This is the landing foot under each arm of a small quadcopter. It gets broken often, so track staff must be able to change it by hand, without tools.

Take the arm's underside as datum, 25 mm above level ground. The arm is a 3 mm aluminium sheet. At the foot's station its two edges have square notches, 2.15 mm long, leaving 16.6 mm between their floors. Going outward, the arm is 17 mm wide just past the notches and narrows to a straight 15 mm neck, 17 mm from the station. Three 2 mm motor wires run side by side under the arm and must pass through. Outward of the foot they end in three 2.6 mm connectors, which hang on the wires under the arm as far as the neck. From these, thinner leads loop over the arm's edge near the neck to the motor.

In a bad landing one foot takes 33 N upward. Surfaces are tarmac, dust and short grass. We need 8,000 a year.

A foot changed by hand should hold by its own spring, so I make it a fork that opens upward and takes the arm between its jaws. It is routed from 2 mm phenolic laminate, which fits the 2.15 mm notches with 0.15 mm of play.

The lips are 14.7 mm apart. On the 15 mm neck each side spreads by 0.15 mm. Slid inward, the jaws climb the taper, where each side opens 0.3 mm, and drop into the notches, where they press by 0.04 mm a side and the lips overlap the arm by 0.95 mm. The slot is 3.15 mm high for a 3 mm arm. Small round reliefs clear the arm's square edges. Before a foot is slid on or off, staff must push the connectors into line under the arm and the leads outward past the neck. Side by side the connectors take 7.8 mm, and the fork is at least 10.6 mm wide inside at their height.

The fork's window lets the wires through, and its 2 mm crotch radius keeps it from cracking as it springs. The outline tapers from 27 mm to a flat about 1.5 mm wide, where 33 N gives 11 MPa. There is a 1.5 mm hole above the foot.

The part in CadQuery (millimetres):

```python
"""Leg. Lies flat: x up from the floor, y across the arm. It clips over the arm's neck and slides up the taper into the notches."""

import cadquery as cq

ARM_T = 3
LEG_DROP = 25
Z_PAD = LEG_DROP + ARM_T
CUT_R = 0.8  # smallest inside corner that the router leaves
ARM_ROOT_HALF = 10.3
ARM_MID_HALF = 8.5
ARM_TAPER = (10, 47)
ARM_NECK_HALF = 7.5
LEG_AT, LEG_NOTCH = 45, 0.25  # depth of the square notches that the leg's jaws spring into
LEG_PLAY, LEG_GRIP = 0.15, 0.04  # room in notch and slot for the sheets as sold; each jaw presses on its notch's floor
LEG_ROOF = Z_PAD + LEG_PLAY
LEG_T, LEG_HALF, LEG_FOOT, LEG_KNEE, LEG_TOP, LEG_SHOULDER = 2, 13.6, 2.2, 20.5, 31.3, (29, 11)
LEG_APEX, LEG_WINDOW, LEG_LEDGE, LEG_HOLE_Z, LEG_HOLE_D = 6, 5.8, 5.3, 6.2, 1.5
LEG_BARB, LEG_CROTCH_R = 0.15, 2  # short hooks and a round crotch keep the leg from cracking as it snaps on


def mirrored(half):
    """A closed outline from its half above the x axis."""
    return half + [(x, -y) for x, y in reversed(half) if y]


def arm_half(s):
    share = min(max((s - ARM_TAPER[0]) / (ARM_TAPER[1] - ARM_TAPER[0]), 0), 1)
    return ARM_ROOT_HALF + (ARM_MID_HALF - ARM_ROOT_HALF) * share


LEG_JAW = arm_half(LEG_AT + LEG_T / 2) - LEG_NOTCH


def plate(points):
    return cq.Workplane("XY").polyline(points).close().extrude(LEG_T)


def rounded(points, radius):
    return plate(points).edges("|Z").fillet(radius)


hook, ledge, roof, jaw = ARM_NECK_HALF - LEG_BARB, LEG_DROP, LEG_ROOF, LEG_JAW - LEG_GRIP
outside = rounded(mirrored([(0, LEG_FOOT), (LEG_KNEE, LEG_HALF), (LEG_SHOULDER[0], LEG_HALF), (LEG_TOP, LEG_SHOULDER[1])]), 2.5)
window = rounded(mirrored([(LEG_APEX, 0), (LEG_KNEE, LEG_WINDOW), (ledge, LEG_LEDGE), (LEG_TOP, LEG_LEDGE)]), LEG_CROTCH_R)
slot = plate(mirrored([(ledge, jaw), (roof, jaw), (roof, hook), (roof + 0.6, hook), (LEG_TOP, hook + 1.2)]))
# reliefs for the arm's square edges
reliefs = (
    cq.Workplane("XY")
    .pushPoints([p for way in (1, -1) for p in ((ledge, way * (jaw - CUT_R)), (roof - CUT_R, way * jaw))])
    .circle(CUT_R)
    .extrude(LEG_T)
)
leg = (
    outside.cut(window)
    .cut(slot)
    .cut(reliefs)
    .faces(">Z")
    .workplane(origin=(LEG_HOLE_Z, 0, 0))
    .hole(LEG_HOLE_D)
)

result = leg
```
